This hub ties a plastic gear to the inner end of a drone's tubular rotor shaft, and must come off with one hex key so that the rotor can be drawn out. Measured outboard from the aircraft's middle, the shaft, 8 mm outside and 7 mm inside, ends at 34 and has a 2 mm cross hole at 38.5; the gear lies from 45 to 50, with an 11.1 mm bore and four M2 clearance holes on a 19 mm circle; and a ball bearing, 8 × 16 × 5 mm, starts at 56, open on this side, and relies on the hub to stay in its seat. Peak torque is 1.1 N m at 1,470 rpm, and 20 hubs are made a year.

One turned piece of anodised 6061 does three jobs. The gear sits on an 11 mm pilot against a 24 × 3 mm flange, which is tapped for its four screws. Beyond the pilot a 10 mm nose runs to 0.15 mm from the bearing. It can touch only the inner ring, so it keeps the bearing seated without rubbing.

The 14 mm boss reaches inward over the shaft's end, where a 1 mm lip stops the tube. An M2 screw crosses boss and shaft, with a spot face for its head and a thread in the far wall. At 1.1 N m it carries 1.1/0.008 = 138 N at each side of the shaft, or 66 MPa on its 2.07 mm². Taking out that one screw frees the hub.

Nose, pilot, flange and the 8.03 mm bore are cut in one chucking, so the pilot runs true to the bore. The play of 0.1 mm in the gear and 0.03 mm on the shaft still lets the gear sit up to 0.065 mm off the shaft's axis.

The part in build123d (millimetres):

```python
"""Gear hub. Its nose shuts the root bearing in its seat, and stops the shaft outward. With its cross screw out, the rotor draws off.

z = 0 is the flange's face against the gear, 45 from the aircraft's middle, and Z points inboard."""

from math import cos, radians, sin
from build123d import *

LEAD_IN = 0.3
HUB_FLANGE_D = 24
HUB_FLANGE_T = 3
HUB_D = 14
HUB_PILOT_D = 11
HUB_PCD = 19
HUB_PIN_Z = 6.5
HUB_NOSE_D, HUB_LIP_D, HUB_LIP_T, END_FLOAT = 10, 6.8, 1, 0.15
GEAR_HUB_L, SPOT_FACE, CROSS_SCREW_HOLE = 12, (5, 0.6), 2.05  # the spot face's diameter and depth
SHAFT_BORE = 8.03
GEAR_X = 45
GEAR_T = 5
SIDE_X = 56
UP = (Align.CENTER, Align.CENTER, Align.MIN)
DOWN = (Align.CENTER, Align.CENTER, Align.MAX)


def polar(radius, angle):
    return (radius * cos(radians(angle)), radius * sin(radians(angle)))


HUB_SCREWS = [polar(HUB_PCD / 2, 45 + 90 * k) for k in range(4)]
GEAR_PILOT_L = GEAR_T - 0.1
GEAR_NOSE_L = SIDE_X - END_FLOAT - GEAR_X


def hub_body(boss_l, pilot_l, nose_l=None, bore=None):
    """The flange's face is z = 0. bore: from and to, where a lip at one end stops the shaft."""
    low, high = bore or (-nose_l, boss_l)
    with BuildPart() as hub:
        Cylinder(HUB_PILOT_D / 2, pilot_l, align=DOWN)
        chamfer(hub.edges().sort_by(Axis.Z)[0], LEAD_IN)
        if nose_l:
            Cylinder(HUB_NOSE_D / 2, nose_l, align=DOWN)
        Cylinder(HUB_FLANGE_D / 2, HUB_FLANGE_T, align=UP)
        Cylinder(HUB_D / 2, boss_l, align=UP)
        chamfer(hub.edges().sort_by(Axis.Z)[-1], LEAD_IN)
        Hole(HUB_LIP_D / 2)
        with Locations((0, 0, low)):
            Cylinder(SHAFT_BORE / 2, high - low, align=UP, mode=Mode.SUBTRACT)
        levels = hub.edges().filter_by(GeomType.CIRCLE).group_by(Axis.Z)
        chamfer([edge for edge in levels[0] + levels[-1] if abs(2 * edge.radius - SHAFT_BORE) < 1e-3], LEAD_IN)
        with Locations(*HUB_SCREWS):
            Hole(1)
    return hub.part


with BuildPart() as hub:
    add(hub_body(GEAR_HUB_L, GEAR_PILOT_L, GEAR_NOSE_L, (-GEAR_NOSE_L, GEAR_HUB_L - HUB_LIP_T)))
    with Locations(Plane.YZ.offset(HUB_D / 2) * Pos(0, HUB_PIN_Z)):
        CounterBoreHole(CROSS_SCREW_HOLE / 2, SPOT_FACE[0] / 2, SPOT_FACE[1], HUB_D / 2)
        Hole(1)

result = hub.part
```
